People walk round the tail of a flight simulator on a raised deck, and need a handrail at its rear corners, 24 of them a year. Take the point where the side and tail rail lines would cross as datum. Along the side, the rail meets a straight length 1,019 mm away and passes a post at 759 mm. Along the tail it passes a post at 759 mm and ends flush with the far face of the gate post, 1,964 mm away. The posts are 50 mm square and will be drilled to suit; they must slide on from the rail's ends. The deck's edges run 31 mm outside the rail lines, and its corner is cut off at 45 degrees, 280 mm along each edge. ISO 14122-3 applies: a grip between 25 and 50 mm, and 300 N per metre.

One bent tube gives a hand an unbroken run round the corner and saves a mitred weld. I choose 42.4 × 2.6 mm tube in S235, within the grip limits and able to pass through a 50 mm post.

The cut corner settles the bend. Its edge passes 154 mm from the datum. A centreline radius of 400 mm brings the middle of the bend 166 mm from it, so the rail's centreline stays above the deck; below about 370 mm it would hang outside.

The bend starts 400 mm from the datum on both runs. All the posts therefore sit on straight tube, and can be threaded on from the ends before welding.

Between the posts beside the corner lie 1,346 mm of tube. ISO 14122-3 puts the load of the whole span, here 404 N, at its worst point. In the middle of a straight span of this length it bends the tube to about 45 MPa, well below the 235 MPa at which S235 yields.

The model, in CadQuery:

```python
"""Corner top rail. The datum, where the side and tail rail lines cross, lies at (RAIL_X, RAIL_Y, 0), which is (3419, 2529, 0). From it the side runs toward -x and the tail toward -y; z is up."""

import cadquery as cq


def box_section(w, h, wall):
    return {"type": "box", "w": w, "h": h, "wall": wall, "r": 2 * wall}


def tube_section(d, wall):
    return {"type": "tube", "d": d, "wall": wall}


MID_X, BAY, BAYS = -290, 1180, 5
END_STATIONS = [(k - 1.5) * BAY for k in range(4)]
FRAME_OVER = 90  # beyond the last station
FRAME_HALF_L, FRAME_HALF_W = BAYS * BAY / 2 + FRAME_OVER, END_STATIONS[-1] + FRAME_OVER
OVERHANG = 700
DECK_HALF_L, DECK_HALF_W = FRAME_HALF_L + OVERHANG, FRAME_HALF_W + OVERHANG
FASCIA = {"type": "angle", "w": 60, "h": 250, "wall": 6}
TOP_RAIL = tube_section(42.4, 2.6)
POST = box_section(50, 50, 3)
RAIL_IN = FASCIA["wall"] + POST["w"] / 2  # from the fascia's face to the rail's centre
RAIL_BEND = 400
RAIL_SPLICE = 2400
RAIL_Y, RAIL_X = DECK_HALF_W - RAIL_IN, MID_X + DECK_HALF_L - RAIL_IN

section = TOP_RAIL
radius = RAIL_BEND
path = (
    cq.Workplane("XY")
    .moveTo(RAIL_SPLICE, RAIL_Y)
    .lineTo(RAIL_X - radius, RAIL_Y)
    .tangentArcPoint((RAIL_X, RAIL_Y - radius), relative=False)
    .lineTo(RAIL_X, BAY / 2 - POST["w"] / 2)
)

tube = (
    cq.Workplane("YZ", origin=(RAIL_SPLICE, RAIL_Y, 0))
    .circle(section["d"] / 2)
    .circle(section["d"] / 2 - section["wall"])
    .sweep(path)
)

result = tube
```
